On each side of a mower a tension spring helps to lift the cutting unit. Its lower hook, of 3.5 mm wire, needs something to hang on, fixed for good to the web of an upright steel channel. The spring is 26 mm in outside diameter, and its axis runs 16 mm from the web. The channel's sides stand 38 mm apart and reach 29 mm out from the web. The spring pulls upwards with an estimated 450 N at most, and its hook must not jump off when it slackens or shakes. Grass and rain reach it. 600 pieces a year.

A headed pin, welded to the web by its plain end, is enough. The stem is 10 mm thick and 30 mm long, and the 15 mm head, 4 mm thick, stops the hook from walking off.

The head begins just outside the channel's sides, so the hook can be passed over it in the open and then pushed in to its place.

In its place the spring bends the stem with 450 N × 16 mm = 7.2 N·m, or 73 MPa. If the hook slid right out to the head it would be 13.5 N·m and 138 MPa, still well within S235, which also suits the weld. The peg is turned from bar in one piece, and its ends are chamfered by 0.5 mm.

CAD program (FreeCAD, mm):

```python
"""Spring peg."""

import FreeCAD as App
import Part
from FreeCAD import Vector

GUIDE_D = 32
PEG_D = 10

peg = Part.makeCylinder(PEG_D / 2, GUIDE_D - 2)
head = Part.makeCylinder((PEG_D + 5) / 2, 4, Vector(0, 0, GUIDE_D - 2))
peg = peg.fuse(head).removeSplitter().Solids[0]

# Chamfers the round edges of both end faces.
z_ends = (0, GUIDE_D + 2)
end_edges = [
    e for e in peg.Edges if any(abs(e.CenterOfMass.z - z) < 1e-4 for z in z_ends)
]
peg = peg.makeChamfer(0.5, end_edges)

result = peg
Part.show(result)
```
